The truck of a rail-bound forging manipulator has two box girders across the track. They carry the slewing deck and pass its weight to the side beams. This part is an upright wall of such a girder.

Datum: the girder's mid-length, at the top face of its lower plate.
- It fills the height from 0 to 300 mm, where the underside of the upper plate lies.
- It meets end plates at 1,140 mm to either side.
- Each girder end passes up to 265 kN down to its side beam, shared by two such walls.
- Power and motor cables cross the girder at mid-length, 205 mm up, through a grommet that needs a 100 mm hole.
- All four edges are joined for good; there is no later access to the inside.
- Surroundings: scale, grease, shock from the press.
- 18 a year.

The wall works mainly in shear, half of 265 kN. I make it from 20 mm S355 plate, cut to a plain rectangle of 2,280 × 300 mm and welded in. The mean shear is 132,500 / (300 × 20) = 22 MPa.

The cable hole takes 100 mm of the height. Even if the full shear reached mid-length, the remaining 200 mm would see 33 MPa, so the hole needs no collar. Its upper edge is 45 mm below the upper plate, which closes that strip along its whole length.

Straight edges without notches suit a piece that is welded all round, and it needs no machining. The hole is cut in the same pass as the outline. Paint goes on with the finished frame.

CAD program (CadQuery, mm):

```python
"""Girder web.

X runs along the girder from its mid-length, Y up from the floor: the lower plate's top face, the brief's datum, is at Y = 230.
"""

import cadquery as cq

RAIL_H = 130
SOLE_T = 30
RAIL_TOP = SOLE_T + RAIL_H
WHEEL_D = 550
AXLE_Z = RAIL_TOP + WHEEL_D / 2
BEAM_IN = 1180
GIRDER_WEB = 20
GIRDER_END = 40
GIRDER_LOW = 230
GIRDER_HALF, CABLE_HOLE = BEAM_IN - GIRDER_END, 100
FRAME_TOP = 560
FRAME_T = 30


def make_girder_web():
    top = FRAME_TOP - FRAME_T
    return (
        cq.Workplane("XY")
        .moveTo(0, (GIRDER_LOW + top) / 2)
        .rect(2 * GIRDER_HALF, top - GIRDER_LOW)
        .moveTo(0, AXLE_Z)
        .circle(CABLE_HOLE / 2)
        .extrude(GIRDER_WEB / 2, both=True)
    )


result = make_girder_web()
```
